This is the middle body of a servo motor with a 70 mm square flange; it holds the stator, sheds its heat and joins the two end castings, which stand 64 mm apart. Measured from the front end, a steel lamination pack of 62.09 to 62.175 mm diameter lies from 19 to 59 mm, with a key 3 mm wide and 0.6 mm high at the bottom. Its 58.2 mm winding insulators stand out at both ends. Each end casting enters by a spigot of 64.46 mm diameter, 4.5 mm long, with an O-ring. Four M3 screws run from end to end at (-19, 30.5) mm from the axis and every 90° on. The motor's M6 mounting screws, with 10 mm heads, sit behind the flange at (±29, ±29). Peak torque is 4.2 N m, the pack reaches 100 °C, and 20,000 bodies are needed a year.

The section hardly changes along the length, so 6063 is extruded, sawn to 64 mm and bored. The profile brings the corner reliefs, which clear the M6 heads by about 0.7 mm, and four 4 mm channels for the long screws, which need no drilling.

The extruded bore is 60 mm. Boring the pack's seat to 62 H7 from the rear leaves a 1 mm shoulder that locates the pack at 19 mm. The fit is 0.06 to 0.175 mm tight. At 180 °C the bore grows by 62 x 23e-6 x 160 = 0.23 mm, and the pack drops in.

At 100 °C the loosest fit has little grip left, so an extruded groove of 3.2 mm takes the pack's key. It reaches a radius of 31.85 mm. The registers at both ends are bored to 64.5 mm, which removes the groove there and gives the O-rings an unbroken wall.

The part in build123d (millimetres):

```python
"""Long housing. Z runs back from the motor's mounting face, so the body's front end lies at z = 7; Y is up."""

import math
from build123d import *

FLANGE_T = 7
TIE_AT = (-19, 30.5)
TIE_CHANNEL = 4  # the tie screws' ways through the housing stay as extruded
BODY, BODY_FLAT, NOTCH, NOTCH_LIP, NOTCH_R = 69, 20.5, 23.3, 31.3, 5.6
LONG_STACK = 40
REGISTER_D = 64.5
REGISTER_DEEP = 5
STACK_FROM = 26
STACK_TO_SEAM = 5
EXTRUDED_BORE = 60
STATOR_D = 62
KEY_GROOVE = (3.2, 0.85)
CUT = Mode.SUBTRACT


def turned_by(point, degrees):
    c, s = math.cos(math.radians(degrees)), math.sin(math.radians(degrees))
    return (point[0] * c - point[1] * s, point[0] * s + point[1] * c, *point[2:])


def around(corners, count):
    return [turned_by(corner, 360 * k / count) for k in range(count) for corner in corners]


TIES = around([TIE_AT], 4)


def profile(corners, plane=Plane.XY):
    """A sketch through corners (x, y), or (x, y, radius) where they are rounded."""
    with BuildSketch() as sketch:
        Polygon(*[c[:2] for c in corners], align=None)
        for radius in {c[2] for c in corners if len(c) > 2 and c[2]}:
            spots = [Vector(*c[:2]) for c in corners if c[2:] == (radius,)]
            fillet([v for v in sketch.vertices() if any((v.center() - s).length < 1e-6 for s in spots)], radius)
    return plane * sketch.sketch


def frame(x0, x1, y0, y1, radius=0):
    return [(x0, y0, radius), (x1, y0, radius), (x1, y1, radius), (x0, y1, radius)]


def rods(spots, diameter, z0, z1, mode=Mode.ADD, plane=Plane.XY):
    with BuildSketch(plane.offset(z0)) as sketch:
        with Locations(*spots):
            Circle(diameter / 2)
    extrude(sketch.sketch, z1 - z0, mode=mode)


def spun(corners, mode=Mode.ADD):
    """Corners (radius, z) revolved about Z."""
    revolve(profile(corners, Plane.XZ), Axis.Z, mode=mode)


def body_outline():
    """A square whose corners are relieved for the mounting screws."""
    return around([(BODY / 2, BODY_FLAT, 1.5), (NOTCH_LIP, NOTCH, 2), (NOTCH, NOTCH, NOTCH_R), (NOTCH, NOTCH_LIP, 2), (BODY_FLAT, BODY / 2, 1.5)], 4)


def seam(stack):
    """Where the housing meets the rear shield."""
    return STACK_FROM + stack + STACK_TO_SEAM


def housing_bores(stack):
    """Corners (radius, z) of the front and the rear bore, each from its mouth."""
    r, rear = REGISTER_D / 2, seam(stack)
    return ([(r + 0.4, FLANGE_T), (r, FLANGE_T + 0.7), (r, FLANGE_T + REGISTER_DEEP), (EXTRUDED_BORE / 2 - 0.5, FLANGE_T + REGISTER_DEEP)],
            [(r + 0.4, rear), (r, rear - 0.7), (r, rear - REGISTER_DEEP + 0.3), (STATOR_D / 2 + 0.3, rear - REGISTER_DEEP + 0.3), (STATOR_D / 2, rear - REGISTER_DEEP),
             (STATOR_D / 2, STACK_FROM), (EXTRUDED_BORE / 2 - 0.5, STACK_FROM)])


def extruded_bore():
    """With the groove that keys the stator; the registers at both ends are wider than it."""
    with BuildSketch() as bore:
        Circle(EXTRUDED_BORE / 2)
        add(profile(frame(-KEY_GROOVE[0] / 2, KEY_GROOVE[0] / 2, -STATOR_D / 2 - KEY_GROOVE[1], 0, 0.3)))
    return bore.sketch


stack = LONG_STACK

with BuildPart() as housing:
    extrude(profile(body_outline(), Plane.XY.offset(FLANGE_T)), seam(stack) - FLANGE_T)
    extrude(extruded_bore(), seam(stack), mode=CUT)
    rods(TIES, TIE_CHANNEL, 0, seam(stack), CUT)
    for bore in housing_bores(stack):
        spun(bore + [(bore[-1][0], bore[0][1])], CUT)

result = housing.part
```
